Circuit boards are screwed down on an inspection table and changed many times a day. Each corner needs a support that holds the board's underside 10 mm above the table, within a circle of 7 mm. From below, a countersunk M2.5 screw comes through the table and reaches 4 mm into the support; it must stay tight. From above, an M2.5 screw with a washer comes through a 2.9 mm hole in the board and reaches 3.9 mm in; this one is undone at every change. A hand may press on a single corner with 100 N. The yearly need is 200.

Undoing the upper screw would in time loosen the lower one, unless the support can be held. So its top 2 mm is a hexagon, 5 mm across flats, for a spanner. The board rests on it, and its corners measure 5.8 mm, inside the 7 mm circle. Below it the post is round, 4 mm across.

One M2.5 thread runs right through the 10 mm. The screws take 4 and 3.9 mm of it, so their tips stay 2.1 mm apart. A through hole is also easier to drill and tap than two blind ones.

Round the thread 0.75 mm of wall remains, or 7.7 mm²; 100 N presses it with 13 MPa. The threads wear with daily use, which speaks for steel over aluminium. 303 stainless turns well from hexagon bar and needs no coating. But the upper screw as now chosen is stainless too and goes in dry: undone many times a day, such a pair can gall and seize. So the screws' designer is asked for upper screws of zinc-plated steel, M2.5 x 6. Their zinc wears off in time, and a worn screw is cheaper to replace than a post.

The model, in build123d:

```python
"""Board post, drawn upside down: z = 0 is the board's underside, and z points down to the table."""

from build123d import *

BOARD_POST_D = 4
BOARD_POST_L = 10
BOARD_POST_THREAD = 2.5  # the upper screw must be zinc-plated steel: a stainless one can gall in the 303 post
POST_HEX, POST_HEX_L = 5, 2  # a spanner holds the post here
UP = (Align.CENTER, Align.CENTER, Align.MIN)


def hexagon(flats, z):
    with BuildSketch(Plane.XY.offset(z)) as key:
        RegularPolygon(flats / 2, 6, major_radius=False)
    return key.sketch


with BuildPart() as post:  # the board lies on its hexagon, at z = 0
    extrude(hexagon(POST_HEX, 0), POST_HEX_L)
    Cylinder(BOARD_POST_D / 2, BOARD_POST_L, align=UP)
    Hole(BOARD_POST_THREAD / 2)

result = post.part
```
